- Joins a motor to the rear of a gearhead and keeps the two in line.
- Datum: the housing's rear edge, forward positive.
- Housing: 42 mm outside, bore 39 H7, free to 7.1 mm. Four M3 x 6 countersunk screws come in radially at 4 mm, 90 degrees apart; their tips reach 15 mm from the axis.
- Motor: its face lies at -5.5 mm, with a pilot of 21.97 mm standing 2.5 mm forward. It has four M3 threads, 7 mm deep, on a 28 mm circle, midway between the radial screws.
- Through the middle pass an 8 mm pinion and a turning shaft clip 11.1 mm across.
- A thrust washer, 34.6 mm outside and 14 mm inside, needs a backing face at 7 mm.
- Load: 0.14 N m of motor reaction and about 0.55 kg of overhanging motor.
- 1,000 a year, indoors, up to about 100 °C.

The loads are small, so concentricity decides the shape and weight decides the material. I turn the part from 6061 aluminium.

The spigot is 38.97 mm, 0.03 mm under the housing's bore, and 7 mm long; its front face backs the washer. Behind it a 42 mm band, 5.5 mm long, continues the housing's outside. The motor's pilot enters a 22 mm recess, 3 mm deep, which leaves 0.5 mm at the bottom so that the faces meet first. A 14 mm bore clears the clip by 1.45 mm all round.

The motor screws enter from the gear side. Counterbores 5.5 mm deep sink their heads below the washer and leave 7 mm to clamp; an M3 x 12 then has 5 mm of thread in the motor.

The radial holes are drilled 7.5 mm deep and tapped for 5.5 mm. They stay blind, and the 45 degree offset keeps them clear of the counterbores.

CAD program (CadQuery, mm):

```python
"""Adapter."""

import math
import cadquery as cq

EDGE = 0.3  # usual broken edge and lead-in
LEAD_IN = 0.5  # lead-in of the large seats
M3 = 3
M3_CLEAR = 3.4
GEARHEAD_D = 42
HOUSING_REAR_EDGE = 0.15
RADIAL_SCREWS = 4
RADIAL_SCREW_X = 4
ADAPTER_BAND = 5.5
ADAPTER_SPIGOT_D, ADAPTER_SPIGOT_L = 38.97, 7
ADAPTER_BORE = 14
ADAPTER_RECESS_DEPTH = 3
RADIAL_TAP_DEPTH, RADIAL_DRILL_DEPTH, M3_DRILL = 5.5, 7.5, 2.5
MOTOR_SCREWS = 4
MOTOR_SCREW_CIRCLE = 28
MOTOR_SCREW_TURN = 45
COUNTERBORE_D, COUNTERBORE_DEPTH = 6, 5.5
MOTOR_PILOT_D = 22
MOTOR_X = -ADAPTER_BAND


def radial_hole():
    """A countersunk M3 tapped hole along x, with the 118 degree point of its drill."""
    r = ADAPTER_SPIGOT_D / 2
    point = M3_DRILL / 2 / math.tan(math.radians(59))
    return (
        cq.Workplane("XZ", origin=(0, 0, RADIAL_SCREW_X))
        .polyline(
            [
                (r + 1, 0),
                (r + 1, M3_CLEAR / 2),
                (r, M3_CLEAR / 2),
                (r - (M3_CLEAR - M3) / 2, M3 / 2),
                (r - RADIAL_TAP_DEPTH, M3 / 2),
                (r - RADIAL_TAP_DEPTH, M3_DRILL / 2),
                (r - RADIAL_DRILL_DEPTH, M3_DRILL / 2),
                (r - RADIAL_DRILL_DEPTH - point, 0),
            ]
        )
        .close()
        .revolve(360, (0, 0), (1, 0))
    )


inner_rim = cq.selectors.RadiusNthSelector(0)

# band and spigot
adapter = (
    cq.Workplane("XY", origin=(0, 0, MOTOR_X))
    .circle(GEARHEAD_D / 2)
    .extrude(ADAPTER_BAND)
    .faces("<Z").edges().chamfer(EDGE)
    .faces(">Z").edges().chamfer(HOUSING_REAR_EDGE)
    .faces(">Z").workplane()
    .circle(ADAPTER_SPIGOT_D / 2)
    .extrude(ADAPTER_SPIGOT_L)
    .faces(">Z").edges().chamfer(LEAD_IN)
)

# bore and motor pilot recess
adapter = (
    adapter.faces(">Z").workplane()
    .hole(ADAPTER_BORE)
    .faces(">Z").edges(inner_rim).chamfer(EDGE)
    .faces("<Z").workplane()
    .hole(MOTOR_PILOT_D, ADAPTER_RECESS_DEPTH)
    .faces("<Z").edges(inner_rim).chamfer(EDGE)
)

# motor screws
adapter = (
    adapter.faces(">Z").workplane()
    .polarArray(MOTOR_SCREW_CIRCLE / 2, MOTOR_SCREW_TURN, 360, MOTOR_SCREWS)
    .cboreHole(M3_CLEAR, COUNTERBORE_D, COUNTERBORE_DEPTH)
)

# radial screws
for k in range(RADIAL_SCREWS):
    adapter = adapter.cut(radial_hole().rotate((0, 0, 0), (0, 0, 1), k * 360 / RADIAL_SCREWS))

result = adapter
```
